A robot's door slides 275 mm down and up. On its right side one part must join the door, two guide rollers and the lift belt. Datum: lower roller's axis at the roller studs' seat; x outward, y rearward, z up.

- Rollers: M4 studs along x, at z = 0 and 160.
- Their rail lies at x = 3 to 16, y = ±20. A fin on it comes in to x = 1.5 ahead of y = -14.
- Door: two bosses at x = -15, z = 5 and 150, with rear faces at y = -34.5, for M4 screws from behind. The same screws clamp a lining, 1.5 thick and out to x = -4.5, against this part's rear.
- Belt: 9 wide, centred at x = 15, its smooth back at y = 31.7. A clamp behind it has two M3 screws at x = 15 ± 8.5, z = 25.
- An inductive end switch on the rail, facing rearward at y = 26, must sense steel within 5 mm when the clamp is level with it.
- With the door shut, an idler above the clamp reaches down to z = 48.
- Load: 106 N, this side's half of the load on the door, up to 153 ahead of the belt.
- 3,000 per year.

Door, rollers and belt need three faces: one looking forward, one sideways, one rearward. A Z bent from a single 2 mm sheet gives all three. Mild steel, laser-cut and zinc plated, also triggers the inductive switch.

The load tips the door forward, and the rollers answer with 106 × 153 / 160 = 101 N each. That force lies in the plane of the web, 184 high, where the sheet is stiff. The web's outer face is 1.5 from the rail's fin.

The front flange takes the door's screws. The rear tab passes behind the rail and carries the belt. It is only 28 high: at full height it would run into the idler, while now it ends 9 below. Its front face passes under 4 from the switch, so it serves as the switch's target and no separate flag is needed.

Rollers and clamp screw into clinch nuts, since 2 mm is too thin for threads. The nut hole close to the rear bend is drilled after bending, so that it stays round.

CAD program (CadQuery, mm):

```python
"""Right door carrier. A Z: its front flange holds the door, its web the rollers, its rear tab the belt.

The origin is the robot's: the brief's datum lies at (153, -76, 625), and the axes point the same way.
"""

import math
import cadquery as cq

SIDES = (-1, 1)
FAR = 1200
NUT_HOLE = {3: 4.2, 4: 5.4, 5: 6.4}  # for self-clinching nuts

DOOR_BACK = -107
SHEET = 2
LINING_T = 1.5
DOOR_BOSS_X = 138
DOOR_BOSS_Y = DOOR_BACK - LINING_T - SHEET
DOOR_BOSS_Z = (630, 775)
TRACK_Y = -76
ROLLER_Z = (625, 785)
DOOR_CARRIER_X, DOOR_CARRIER_Z0, DOOR_CARRIER_Z1 = 153, 608, 792  # its outer face
BELT_PITCH = 3
BELT_BACK = 0.8
PULLEY_TEETH = 24
PULLEY_R = PULLEY_TEETH * BELT_PITCH / (2 * math.pi)
BELT_X = 168
SHAFT_Y = -32
CLAMP_Y = SHAFT_Y - PULLEY_R - BELT_BACK
CLAMP_Z = 650
CLAMP_SCREW = 8.5

# The Z section, with sharp corners
x0, x1 = DOOR_CARRIER_X - SHEET, DOOR_CARRIER_X
front, rear = DOOR_BOSS_Y, CLAMP_Y
carrier = (
    cq.Workplane("XY", origin=(0, 0, DOOR_CARRIER_Z0))
    .polyline([
        (DOOR_BOSS_X - 8, front),
        (x1, front),
        (x1, rear - SHEET),
        (BELT_X + 13, rear - SHEET),
        (BELT_X + 13, rear),
        (x0, rear),
        (x0, front + SHEET),
        (DOOR_BOSS_X - 8, front + SHEET),
    ])
    .close()
    .extrude(DOOR_CARRIER_Z1 - DOOR_CARRIER_Z0)
)

# The bends, with an inner radius of one thickness
middle = (DOOR_CARRIER_Z0 + DOOR_CARRIER_Z1) / 2
for x, y, radius in [
    (x0, front + SHEET, SHEET),
    (x1, front, 2 * SHEET),
    (x1, rear - SHEET, SHEET),
    (x0, rear, 2 * SHEET),
]:
    carrier = carrier.edges("|Z").edges(cq.selectors.NearestToPointSelector((x, y, middle))).fillet(radius)

# The rear tab keeps only its height around the belt clamp
beside_tab = (
    cq.Workplane("YZ")
    .pushPoints([(TRACK_Y + 14 + FAR / 2, CLAMP_Z + s * (14 + FAR / 2)) for s in SIDES])
    .rect(FAR, FAR)
    .extrude(FAR)
)

roller_holes = (
    cq.Workplane("YZ", origin=(DOOR_CARRIER_X, 0, 0))
    .pushPoints([(TRACK_Y, z) for z in ROLLER_Z])
    .circle(NUT_HOLE[4] / 2)
    .extrude(-SHEET)
)
clamp_holes = (
    cq.Workplane("XZ", origin=(0, CLAMP_Y, 0))
    .pushPoints([(BELT_X + s * CLAMP_SCREW, CLAMP_Z) for s in SIDES])
    .circle(NUT_HOLE[3] / 2)
    .extrude(SHEET)
)
door_holes = (
    cq.Workplane("XZ", origin=(0, DOOR_BOSS_Y, 0))
    .pushPoints([(DOOR_BOSS_X, z) for z in DOOR_BOSS_Z])
    .circle(5 / 2)
    .extrude(-SHEET)
)

result = carrier.cut(beside_tab).cut(roller_holes).cut(clamp_holes).cut(door_holes)
```
